Each of four fingers on a robotic hand can swing sideways a little, so that it settles against an object. We need a soft piece behind each finger that lets it give and brings it back.

The finger's flat back is 5 mm wide. It faces the palm frame's flat edge, 0.85 mm away when at rest. The finger pivots about an upright axis 3.65 mm behind that edge and swings up to 4° from rest, where metal flanks stop it. A wider foot of the finger limits the space below, and a cord crosses just above the frame's top; between the two there are 8.4 mm of height.

It meets sweat and a little grease at room temperature. Four go in each hand, so 120 a year.

The gap sets the thickness. A sheet of 1 mm in 0.85 mm is squeezed by 15%, so the finger has no slack at rest. When it swings 4°, one edge of its back comes 2.5 mm x sin 4° = 0.17 mm closer. The rubber there is then 0.68 mm thick, squeezed by about a third, which it survives.

The pad is as wide as the finger's back, 5 mm, and 7.6 mm high, so it uses most of the height and stays clear of foot and cord. Its corners are rounded to 0.5 mm.

NBR stands grease and sweat. Cut flat from sheet by laser, the pad needs no mould or punch. It is glued to the frame's edge, so it stays in place when a finger is taken off.

The model, in build123d:

```python
"""Spread pad, lying flat: its height runs along x, and z = 0 is the face glued to the frame's edge."""

import math
from functools import cache
from build123d import *

BLADE_W = 5
PAD_T = 1
PAD_L = 7.6
ADD = Mode.ADD
Z = Vector(0, 0, 1)


def polygon(points, plane=Plane.XY):
    """A face through points (u, v). A third number rounds that corner, or chamfers it if negative."""
    edges, ends = [], []
    for before, here, after in zip(points[-1:] + points[:-1], points, points[1:] + points[:1]):
        p, size = Vector(here[:2]), here[2] if len(here) > 2 else 0
        a, b = (Vector(before[:2]) - p).normalized(), (Vector(after[:2]) - p).normalized()
        half = math.radians(a.get_angle(b)) / 2
        reach = size / math.tan(half) if size > 0 else -size
        ends.append((p + a * reach, p + b * reach))
        if size > 0:
            edges.append(Edge.make_three_point_arc(ends[-1][0], p + (a + b).normalized() * size * (1 / math.sin(half) - 1), ends[-1][1]))
        elif size < 0:
            edges.append(Edge.make_line(*ends[-1]))
    edges += [Edge.make_line(a[1], b[0]) for a, b in zip(ends, ends[1:] + ends[:1]) if (a[1] - b[0]).length > 1e-6]
    return plane * Face(Wire(edges))


def plan(points, z0, z1, mode=ADD):
    """An outline in x and y, from z0 to z1."""
    extrude(polygon(points, Plane.XY.offset(z0)), z1 - z0, dir=Z, mode=mode)


def rectangle(u0, u1, v0, v1, r=0):
    return [(u0, v0, r), (u1, v0, r), (u1, v1, r), (u0, v1, r)]


@cache
def make_spread_pad():
    with BuildPart() as part:
        plan(rectangle(-PAD_L / 2, PAD_L / 2, -BLADE_W / 2, BLADE_W / 2, 0.5), 0, PAD_T)
    return part.part


result = make_spread_pad()
```
